- Gives a 0.9 kg classroom robot car its grip. The car turns by scrubbing its fixed wheels sideways.
- Datum: the wheel's axis and middle plane.
- Axle height above the floor: 32.5.
- Rim: 27 wide; a seat at each face, 53.6 across and 2.6 wide; between the seats a band up to 55.2 across.
- Deck edge 15 inboard of the middle plane; another deck corner 35 from the axis.
- Loads: 2.2 N weight, 1.8 N sideways, up to 80 N mm of drive. Goes on by hand, without glue.
- Smooth, dusty floors.
- Four to a car, 40,000 in a year.

Grip on a smooth floor comes first, so the material is natural rubber, pressed and cured in a mould. It also stretches far enough to go over the band and to strip off the mould's core.

The outside is 65 across to suit the axle height. It is 27 wide, which leaves 1.5 mm to the deck edge.

Two beads, 2.6 wide, are moulded 1.1 mm smaller in diameter than their seats, so they stay tight without glue. The band between them stops them sliding inward. Over the band the tread stands free by about 2.4 mm and can give a little on bumps.

The tread is crowned by 0.7 mm with rounded shoulders, so that the edges don't dig in as the wheel scrubs. Three grooves run round it, 25 chevrons cut the middle into blocks, and open notches lead out over the shoulders. Under the middle groove 1.7 mm of rubber is left.

The model, in build123d:

```python
"""Tyre."""

from build123d import *

WHEEL_D, WHEEL_W = 65, 27
TREAD_PITCHES, TREAD_DEPTH, GROOVE_W, CENTRE_ROW_W = 25, 0.9, 1.5, 7.4
CROWN_DROP, SHOULDER_R = 0.7, 3.6
TYRE_WALL, BEAD_SQUEEZE = 2.6, 0.55
RIM_R = 26.8
BAND_HALF = WHEEL_W / 2 - TYRE_WALL

r, face, bead = WHEEL_D / 2, WHEEL_W / 2, RIM_R - BEAD_SQUEEZE
with BuildPart() as tyre:
    with BuildSketch(Plane.XZ) as section:
        with BuildLine():
            Polyline((r - CROWN_DROP, -face), (bead, -face), (bead, -BAND_HALF), (r - TYRE_WALL - 0.3, -BAND_HALF))
            Polyline((r - CROWN_DROP, face), (bead, face), (bead, BAND_HALF), (r - TYRE_WALL - 0.3, BAND_HALF))
            ThreePointArc((r - CROWN_DROP, -face), (r, 0), (r - CROWN_DROP, face))
            ThreePointArc((r - TYRE_WALL - 0.3, -BAND_HALF), (r - TYRE_WALL, 0), (r - TYRE_WALL - 0.3, BAND_HALF))
        make_face()
        fillet(section.vertices().group_by(Axis.X)[-1], SHOULDER_R)
        fillet([v for v in section.vertices() if abs(v.X - (r - TYRE_WALL - 0.3)) < 0.01], 1.6)
        # Three grooves run round the tread
        with Locations((r - TREAD_DEPTH, 0)):
            Rectangle(2, GROOVE_W - 0.5, align=(Align.MIN, Align.CENTER), mode=Mode.SUBTRACT)
        with Locations(*[(r - TREAD_DEPTH - 0.2, s * CENTRE_ROW_W) for s in (-1, 1)]):
            Rectangle(2, GROOVE_W, align=(Align.MIN, Align.CENTER), mode=Mode.SUBTRACT)
    revolve(axis=Axis.Z)
    # Chevron grooves part the two centre rows into blocks
    with BuildPart(mode=Mode.PRIVATE) as chevron:
        with BuildSketch(Plane.YZ.offset(r - TREAD_DEPTH - 0.05)):
            half, sweep = GROOVE_W / 2 + 0.15, 1.9
            Polygon((-sweep - half, 0), (sweep - half, -CENTRE_ROW_W), (sweep + half, -CENTRE_ROW_W), (half - sweep, 0), (sweep + half, CENTRE_ROW_W),
                    (sweep - half, CENTRE_ROW_W), align=None)
        extrude(amount=2)
    with PolarLocations(0, TREAD_PITCHES):
        add(chevron.part, mode=Mode.SUBTRACT)
    # Straight grooves run out on both shoulders
    with BuildPart(mode=Mode.PRIVATE) as notches:
        with BuildSketch(Plane.XZ):
            floor = [(r - TREAD_DEPTH - 0.25, CENTRE_ROW_W), (r - TREAD_DEPTH - 0.45, face), (r + 1, face), (r + 1, CENTRE_ROW_W)]
            for s in (-1, 1):
                Polygon(*[(x, s * z) for x, z in floor[::-s]], align=None)
        extrude(amount=GROOVE_W / 2 + 0.1, both=True)
    with PolarLocations(0, TREAD_PITCHES, start_angle=-1):
        add(notches.part, mode=Mode.SUBTRACT)

result = tyre.part
```
